- Job: close the gear room of a micro servo, carry its upper output bearing and fix the servo to a frame.
- Datum: middle of the lower edge; z up, x toward the output.
- Below: a 23 x 12 mm case with a locating lip 0.6 mm high, reaching x ±10.77 and y ±5.27, corners cut.
- Frame: touches at z 1.0; M2 screws on 28 x 7 mm.
- Output, x 5.55: wheel 10.26 mm across; bearing 8 mm outside, z 6.3 to 8.3; 4.99 mm shaft passing out. Horns turn above z 9.0.
- Gear pins: 1.24 mm at x -1.05, top at z 7.6; 0.84 mm at x -5.85, top at z 7.55. Gears and washers reach z 6.05.
- Four M1.2 screws on 20.8 x 9.8 mm, heads 1.9 mm wide, seated at z 7.0.
- Loads: 88 N on the bearing; 36 N sideways on the shaft, 11.2 mm above the frame.
- Yearly need: 10,000.

Bearing and pin seats must line up with the deck below, so the cover is milled from 6061-T6 with all of them cut in one set-up from below.

The walls are 0.7 mm, which gives the output wheel its room. The roof is 1.8 mm thick, enough for blind pin seats 1.5 and 1.45 mm deep. The bearing needs more height, so a 9 mm boss rises 0.7 mm round the shaft. The 8.02 mm seat leaves room for retaining compound, and a relief keeps the roof off the inner ring.

The ears are 1 mm thick. The side load puts 36 x 11.2 / 7 / 2 = 29 N on a hole 2.5 mm from the root; over half an ear that is 73 MPa.

The screw heads sit in corner pockets 1 mm deep, open to both outer faces. Solid corners inside the room leave metal round the screws.

The model, in build123d:

```python
"""Gear cover. Origin: the middle of the upper seam."""

import math
from typing import NamedTuple
from build123d import *

LENGTH, WIDTH, CORNER_R = 23, 12, 1
UPPER_SEAM_Z = 19.3
TOP_Z = 27.3
EDGE_BREAK = 0.15
COVER_CHAMFER = 0.7  # upright corners above the ears
BOSS_D, BOSS_Z, BOSS_HOLE_D = 9, 28, 5.2
EAR_SPAN, EAR_Z, EAR_T, EAR_R = 32, 20.3, 1, 0.5
EAR_HOLE_D, EAR_PITCH = 2.4, (28, 7)  # ISO 273 clearance for M2
EAR_NOTCH_W, EAR_NOTCH_DEPTH = 2.2, 3.4
SCREW_GRID = (20.8, 9.8)
SCREW_SEAT_Z, SCREW_POCKET_R = 26.3, 1.3
SCREW_HOLE_D = 1.4
WALL = 0.7
ROOM_CHAMFER, ROOM_R = 2.5, 2.2  # solid corners round the screws
LEDGE = 0.6  # a room outline inset by this much or more keeps the full corner radius
LEAD_IN = 0.3
SMALL_BREAK = 0.1
CEILING_Z = 25.5  # of the gear room


class Gear(NamedTuple):
    """Involute teeth; shift, addendum, thinning and the generating rack's tip radius are in modules."""

    module: float
    teeth: int
    shift: float
    addendum: float = 1
    thinning: float = 0.06
    root_fillet: float = 0.38
    pressure_angle: float = 20

    @property
    def pitch_r(self):
        return self.module * self.teeth / 2

    @property
    def tip_r(self):
        return self.pitch_r + self.module * (self.addendum + self.shift)

    @property
    def root_r(self):
        return self.pitch_r - self.module * (1.25 - self.shift)


SHIFT, TOPPED = 0.4, 0.95  # keep eleven teeth free of undercut, and leave their tips a land
FINE_PINION, FINE_WHEEL = Gear(0.2, 11, SHIFT, TOPPED), Gear(0.2, 37, -SHIFT)  # second and third mesh
COARSE_PINION, OUTPUT_WHEEL = Gear(0.3, 11, SHIFT, TOPPED, thinning=0.025), Gear(0.3, 33, -SHIFT, thinning=0.025)
OUTPUT_X = 5.55
MIDDLE_PIN_X = OUTPUT_X - OUTPUT_WHEEL.pitch_r - COARSE_PINION.pitch_r
OUTER_PIN_X = MIDDLE_PIN_X - FINE_WHEEL.pitch_r - FINE_PINION.pitch_r
MIDDLE_BORE_D = 1.25
OUTER_BORE_D = 0.85
MIDDLE_PIN_L = 9
MIDDLE_PIN_Z = 17.9
OUTER_PIN_L = 6.5
OUTER_PIN_Z = 20.35
PIN_END_PLAY = 0.1
UPPER_BEARING = (5, 8, 2)
UPPER_BEARING_Z = 25.6
SEAT_D = 8.02
RELIEF_H = 0.1
UPPER_RELIEF_D = 6.4
UP = (Align.CENTER, Align.CENTER, Align.MIN)
SCREW_PLACES = [(p.position.X, p.position.Y) for p in GridLocations(*SCREW_GRID, 2, 2)]
SEAT_TOP_Z = UPPER_BEARING_Z + UPPER_BEARING[2]
COVER_SEATS = [(MIDDLE_PIN_X, MIDDLE_BORE_D, CEILING_Z, MIDDLE_PIN_Z + MIDDLE_PIN_L + PIN_END_PLAY),
               (OUTER_PIN_X, OUTER_BORE_D, CEILING_Z, OUTER_PIN_Z + OUTER_PIN_L + PIN_END_PLAY)]


def case_outline():
    with BuildSketch() as outline:
        RectangleRounded(LENGTH, WIDTH, CORNER_R)
    return outline.sketch


def room_outline(inset=0.0, start=None):
    """The plan of the room inside the walls; with start, only the output end from that x on."""
    x, y = LENGTH / 2 - WALL - inset, WIDTH / 2 - WALL - inset
    cut = ROOM_CHAMFER - inset * (2 - math.sqrt(2))
    right = [(x - cut, -y), (x, cut - y), (x, y - cut), (x - cut, y)]
    left = [(-a, -b) for a, b in right] if start is None else [(start + inset, y), (start + inset, -y)]
    with BuildSketch() as outline:
        Polygon(*right, *left, align=None)
        fillet(outline.vertices(), ROOM_R - (inset if inset < LEDGE else 0))
    return outline.sketch


def ear_outline():
    with BuildSketch() as outline:
        Rectangle(EAR_SPAN, WIDTH)
        with GridLocations(EAR_SPAN, 0, 2, 1):
            SlotOverall(2 * EAR_NOTCH_DEPTH, EAR_NOTCH_W, mode=Mode.SUBTRACT)
        tips = outline.vertices().group_by(Axis.X)
        fillet(tips[0] + tips[-1], EAR_R)
    return outline.sketch


def hood_outline():
    """The plan of the cover above the ears."""
    with BuildSketch() as outline:
        Rectangle(LENGTH, WIDTH)
        chamfer(outline.vertices(), COVER_CHAMFER)
    return outline.sketch


def screw_pockets():
    """Open to both outer faces, and round about the screw's head."""
    with BuildSketch() as outline:
        with GridLocations(SCREW_GRID[0] + 2 * SCREW_POCKET_R, SCREW_GRID[1] + 2 * SCREW_POCKET_R, 2, 2):
            RectangleRounded(4 * SCREW_POCKET_R, 4 * SCREW_POCKET_R, SCREW_POCKET_R)
    return outline.sketch


z = lambda height: height - UPPER_SEAM_Z
seat_w = SEAT_TOP_Z - CEILING_Z
with BuildPart() as cover:
    extrude(case_outline(), z(EAR_Z))
    extrude(Plane.XY.offset(z(EAR_Z)) * ear_outline(), EAR_T)
    extrude(Plane.XY.offset(z(EAR_Z + EAR_T)) * hood_outline(), TOP_Z - EAR_Z - EAR_T)
    chamfer(cover.faces().sort_by(Axis.Z)[-1].edges(), EDGE_BREAK)
    with Locations((OUTPUT_X, 0, z(TOP_Z))):
        Cylinder(BOSS_D / 2, BOSS_Z - TOP_Z, align=UP)
    chamfer(cover.faces().sort_by(Axis.Z)[-1].edges(), SMALL_BREAK)
    extrude(Plane.XY.offset(z(SCREW_SEAT_Z)) * screw_pockets(), TOP_Z - SCREW_SEAT_Z, mode=Mode.SUBTRACT)
    with GridLocations(*EAR_PITCH, 2, 2):
        Cylinder(EAR_HOLE_D / 2, z(TOP_Z), align=UP, mode=Mode.SUBTRACT)
    with Locations(*SCREW_PLACES):
        Cylinder(SCREW_HOLE_D / 2, z(TOP_Z), align=UP, mode=Mode.SUBTRACT)
    # From below: gear room, stepped output bore and pin seats
    extrude(room_outline(), z(CEILING_Z), mode=Mode.SUBTRACT)
    with Locations((OUTPUT_X, 0, z(CEILING_Z))):
        Cone(SEAT_D / 2 + LEAD_IN, SEAT_D / 2, LEAD_IN, align=UP, mode=Mode.SUBTRACT)
        Cylinder(SEAT_D / 2, seat_w, align=UP, mode=Mode.SUBTRACT)
        Cylinder(UPPER_RELIEF_D / 2, seat_w + RELIEF_H, align=UP, mode=Mode.SUBTRACT)
        Cylinder(BOSS_HOLE_D / 2, BOSS_Z - CEILING_Z, align=UP, mode=Mode.SUBTRACT)
    for x, seat_d, mouth_z, floor_z in COVER_SEATS:
        with Locations((x, 0, z(mouth_z))):
            Cone(seat_d / 2 + LEAD_IN, seat_d / 2, LEAD_IN, align=UP, mode=Mode.SUBTRACT)
            Cylinder(seat_d / 2, floor_z - mouth_z, align=UP, mode=Mode.SUBTRACT)

result = cover.part
```
